This body is the fixed half of a titrant valve, and 300 are needed a year; acids and alkalis up to 1 mol/L pass through it at up to 11 bar. It stands on a cover plate (z = 0) with a 16.1 mm centre hole and clearance for three M3 screws at 12.5 mm radius, at 90°, 210° and 330°, and an 8 mm drive stem with an O-ring at z = 3 comes up its axis to turn an 18 mm plug, whose flat face at z = 42.5 is pressed down with 175 N. A groove in that face, 1.6 mm wide on a 6.6 mm radius, must join the right-hand port to the left one or, a quarter turn on, to the rear one; all three take M6 flat-bottomed fittings, a 32 mm cap that holds the spring lands at z = 46.5 and screws on an M26 × 1.5 thread above, and leaks must show outside.

The seat must seal against a hard turning face without grease, so I make the whole body of PTFE: it slides easily, yields to the plug and resists the reagents. Thread, bore and flat seat are turned in one chucking, which keeps the seat square to the plug's axis.

The ports enter at z = 36.5. From each, a 1.6 mm passage runs in to a riser that meets the seat at 6.6 mm radius, as wide as the groove, so the liquid finds no step. A riser keeps at least 1.4 mm of wall to the stem's bore.

The body is 34 mm across, enough for the 8.5 mm deep ports. Two 2 mm weep holes face the front: one above the stem's O-ring, one just above the seat, so either leak shows before it reaches the drive. The spring pulls on the thread's neck with about 0.9 MPa. PTFE creeps, so fittings are tightened by hand only and checked at each service.

The model, in CadQuery:

```python
"""Valve body."""

import math
import cadquery as cq

UP, DOWN, FRONT, BACK, LEFT, RIGHT = (0, 0, 1), (0, 0, -1), (0, -1, 0), (0, 1, 0), (-1, 0, 0), (1, 0, 0)
PITCH = {2: 0.4, 3: 0.5, 4: 0.7, 5: 0.8, 6: 1, 8: 1.25, 12: 1.75}  # ISO metric coarse
LEAD_IN = 0.4
plinth_top = 141.5
cover_t = 6
cover_top = plinth_top + cover_t
weep_d = 2
port_depth = 8.5
passage_d = 1.6
valve_d = 34
valve_port_z = 184
valve_shoulder = 194
valve_top = 203
valve_face = 190
way_r = 6.6
plug_d = 18
valve_screw_r = 12.5
valve_stem_d, valve_weep_z = 8, (153.5, 191.5)


def ring(r, count, start=0):
    """Points spaced evenly round a circle."""
    return [(r * math.cos(a), r * math.sin(a)) for a in (math.radians(start + 360 * k / count) for k in range(count))]


def drilled(d, depth, blind=False):
    """Half the section of a drilled hole, as (radius, depth)."""
    r = d / 2
    return [(r, 0), (r, depth), (0, depth + r * math.tan(math.radians(31)) * blind)]


def tapped(m, depth):
    """Half the section of a blind tapped hole."""
    core, deep = m / 2 - PITCH[m] / 2, depth + 3 * PITCH[m]
    return [(m / 2, 0), (m / 2, depth), (core, depth), (core, deep), (0, deep + core * math.tan(math.radians(31)))]


def port():
    """M6 flat-bottomed port for a flangeless tube fitting."""
    return [(3, 0), (3, port_depth - 2), (2.5, port_depth - 2), (2.5, port_depth), (0, port_depth)]


def drill(part, hole_section, at, out):
    """Cuts one kind of hole into the part, from mouths in a face that looks out."""
    cutter = (
        cq.Workplane("XZ")
        .polyline([(0, 0), *((r, -z) for r, z in hole_section)])
        .close()
        .revolve(360, (0, 0), (0, 1))
        .val()
    )
    x_dir = (out[2], 0, out[0] + out[1])  # square to the hole
    for p in at:
        part = part.cut(cq.Workplane(obj=cutter.moved(cq.Plane(p, x_dir, out).location)))
    return part


face_z, port_z, shoulder_z, body_top = (z - cover_top for z in (valve_face, valve_port_z, valve_shoulder, valve_top))
valve_thread, valve_bore = 26, valve_stem_d + 0.2
spigot_d, spigot_z = 16, -3
thread_chamfer = 1.0
port_ways = (LEFT, RIGHT, BACK)  # to the head, the burette and the bottle

spigot_r, body_r, thread_r = spigot_d / 2, valve_d / 2, valve_thread / 2
bore_r, socket_r = valve_bore / 2, (plug_d + 0.4) / 2

body = (
    cq.Workplane("XZ")
    .polyline([
        (bore_r + LEAD_IN, spigot_z),
        (spigot_r - LEAD_IN, spigot_z),
        (spigot_r, spigot_z + LEAD_IN),
        (spigot_r, 0),
        (body_r - LEAD_IN, 0),
        (body_r, LEAD_IN),
        (body_r, shoulder_z - LEAD_IN),
        (body_r - LEAD_IN, shoulder_z),
        (thread_r, shoulder_z),
        (thread_r, body_top - thread_chamfer),
        (thread_r - thread_chamfer, body_top),
        (socket_r + LEAD_IN, body_top),
        (socket_r, body_top - LEAD_IN),
        (socket_r, face_z),
        (bore_r + 0.3, face_z),
        (bore_r, face_z - 0.3),
        (bore_r, spigot_z + LEAD_IN),
    ])
    .close()
    .revolve(360, (0, 0), (0, 1))
)

# cover screws
body = drill(body, tapped(3, 11), [(x, y, 0) for x, y in ring(valve_screw_r, 3, 90)], DOWN)

# ports, and the passages that lead on from them
for hole_section in (port(), drilled(passage_d, valve_d / 2 - way_r + 0.4, True)):
    for way in port_ways:
        body = drill(body, hole_section, [(way[0] * valve_d / 2, way[1] * valve_d / 2, port_z)], way)

# risers
body = drill(
    body,
    drilled(passage_d, face_z - port_z + 0.4, True),
    [(x * way_r, y * way_r, face_z) for x, y, _ in port_ways],
    UP,
)

# lower weep and upper weep
for z, inner_d in zip(valve_weep_z, (valve_bore, plug_d)):
    body = drill(body, drilled(weep_d, (valve_d - inner_d) / 2 + 1), [(0, -valve_d / 2, z - cover_top)], FRONT)

result = body
```
